- Covers and supports the centring spring at the end of a valve spool.
- Datum: the spool's axis on the housing's face; z points outward.
- Mating face: iron, 34 mm wide (x = ±17), from y = −26 to y = 30. It can be drilled and tapped.
- A 28 mm recess in that face, round the spool, holds a seal plate of 27.7 mm, 0.2 mm under the face. The cap must keep the plate in.
- Spring pack: 24.6 mm across. Its outer seat, a ring from 16.5 to 24.6 mm, must rest at z = 22.8.
- A screw head of 13 mm on the spool's end travels out to z = 27.8 and must stay free.
- Load: 108 N from the spring at rest, up to 1,000 N outward when a driver forces the lever.
- No oil pressure inside. Dust and splashes outside, up to 80 °C.
- 3,000 a year, at low cost.

With no pressure to hold, small pores do no harm, and at 3,000 a year a die casting in A380 is the cheap way to make a cup with a flange. Only its face, bores and holes are machined.

The room inside is 25.5 mm wide down to z = 22.8. There a ledge narrows it to 19 mm and carries the spring seat. At 1,000 N the ledge sees 5 MPa over its 192 mm². The narrow part goes on to z = 28.5, which leaves the screw head 0.7 mm, and the end wall is 3.5 mm thick.

The face is too narrow for screws to the left and right of the spring. So two M6 screws stand on a diagonal, at (9.5, 19.5) and (−9.5, −19.5), each taking 500 N at worst. The 7 mm flange is a slanted shape that reaches only round them. The outside is tapered to leave the die.

The part in FreeCAD (millimetres):

```python
"""Spring cap."""

import math

import FreeCAD as App
import Part
from FreeCAD import Vector

DRAFT = 1.5
DIE_STOCK = 0.6
STROKE = 6
PACK = 23
SUNK = 0.2  # the seal plate lies this far under the face, so that it never holds the cap off
BLOCK_H = 32
CAP_FLANGE = 7
END_SCREWS = [(9.5, 19.5), (-9.5, -19.5)]
M6_CLEAR = 6.6


def rounded(outline, z, corner, inset=0):
    """A wire around a convex, counterclockwise outline with rounded corners, moved in by inset."""
    points = [Vector(x, y, z) for x, y in outline]
    radius = corner - inset
    arcs = []
    for i, point in enumerate(points):
        before = (point - points[i - 1]).cross(Vector(0, 0, 1)).normalize()
        after = (points (i + 1) if False else points[(i + 1) % len(points)]) - point
        after = after.cross(Vector(0, 0, 1)).normalize()
        middle = before + after
        centre = point - middle * (corner / (1 + before.dot(after)))
        middle.normalize()
        arcs.append((centre + before * radius, centre + middle * radius, centre + after * radius))
    edges = []
    for i, (start, middle, end) in enumerate(arcs):
        edges.append(Part.Arc(start, middle, end).toShape())
        edges.append(Part.LineSegment(end, arcs[(i + 1) % len(arcs)][0]).toShape())
    return Part.Wire(edges)


def prism(outline, z0, z1, corner, taper):
    inset = (z1 - z0) * math.tan(math.radians(taper))
    return Part.makeLoft([rounded(outline, z0, corner), rounded(outline, z1, corner, inset)], True, True)


def cap_casting():
    casting = Part.makeCone(15.7, 15, BLOCK_H + DIE_STOCK, Vector(0, 0, -DIE_STOCK))
    casting = casting.makeFillet(4, [e for e in casting.Edges if abs(e.CenterOfMass.z - BLOCK_H) < 0.01])
    flange = prism(
        [(-16, -26), (-3, -26), (17, -10), (17, 26), (3, 26), (-16, 3)], -DIE_STOCK, CAP_FLANGE, 6, DRAFT
    )
    return casting.fuse(flange).removeSplitter()


cap = cap_casting()
cap = cap.cut(Part.makeBox(80, 80, 10, Vector(-40, -40, -10)))

spring_room = Part.makeCylinder(25.5 / 2, PACK - SUNK).fuse(Part.makeCylinder(19 / 2, PACK + STROKE - 0.5))
cap = cap.cut(spring_room)
for x, y in END_SCREWS:
    cap = cap.cut(Part.makeCylinder(M6_CLEAR / 2, CAP_FLANGE + 0.5, Vector(x, y, 0)))

result = cap.removeSplitter()
Part.show(result)
```
